A robot's suspension arm swings on a fixed steel pin, 15.98 mm in diameter, which must neither turn nor slide in its hanger plate, yet must come out for service. The pin sticks out of the plate's outer face and has a slot 3.3 mm wide that starts level with that face; the slot's flat floor lies 5 mm above the pin's axis. The plate offers two M5 threads, 17 mm above the axis and 9 mm to either side of it. Design the part that locks the pin: at worst it holds 225 N along the pin, close to a wheel that throws up mop water, and we need 400 a year.

A flat plate that drops into the slot stops both movements at once. Its faces block sliding, and its straight lower edge on the slot's flat floor blocks turning.

I cut it from 3 mm S235, which leaves 0.3 mm of play in the 3.3 mm slot. It measures 34 × 22 mm with 3 mm corners. The straight part of the lower edge is 28 mm long, and the slot's floor is only 12.5 mm across, so the rounded corners never reach it.

The two holes are 12 mm above that edge and 18 mm apart. At 5.5 mm they leave the M5 screws a little play, so the fitter pushes the plate down onto the pin before tightening. The edge reaches 3 mm into the pin, over about 25 mm², so 225 N presses with 9 N/mm².

It is laser cut, tumbled to take off the burr, and zinc plated against splashes.

The part in CadQuery (millimetres):

```python
"""Pin keeper. Its edge is pushed down onto the floor of the pin's slot, so that the pin can neither turn nor slide.
The pin's axis runs along x, at y 172 and z 70; z is up, and x = 0 is the middle of the keeper's thickness."""

import cadquery as cq

PLATE = 3
CLEAR = {3: 3.4, 4: 4.5, 5: 5.5, 6: 6.6, 8: 9, 12: 13}  # ISO 273
PIVOT = (172, 70)
PIN_FLAT = 5
KEEPER = (34, 22)
KEEPER_Z = PIVOT[1] + PIN_FLAT
KEEPER_SCREWS = [(PIVOT[0] + y, KEEPER_Z + 12) for y in (-9, 9)]


w, h = KEEPER
keeper = (
    cq.Workplane("YZ")
    .box(w, h, PLATE)
    .edges("|X")
    .fillet(3)
    .translate((0, PIVOT[0], KEEPER_Z + h / 2))
)
holes = (
    cq.Workplane("YZ")
    .pushPoints(KEEPER_SCREWS)
    .circle(CLEAR[5] / 2)
    .extrude(PLATE, both=True)
)

result = keeper.cut(holes)
```
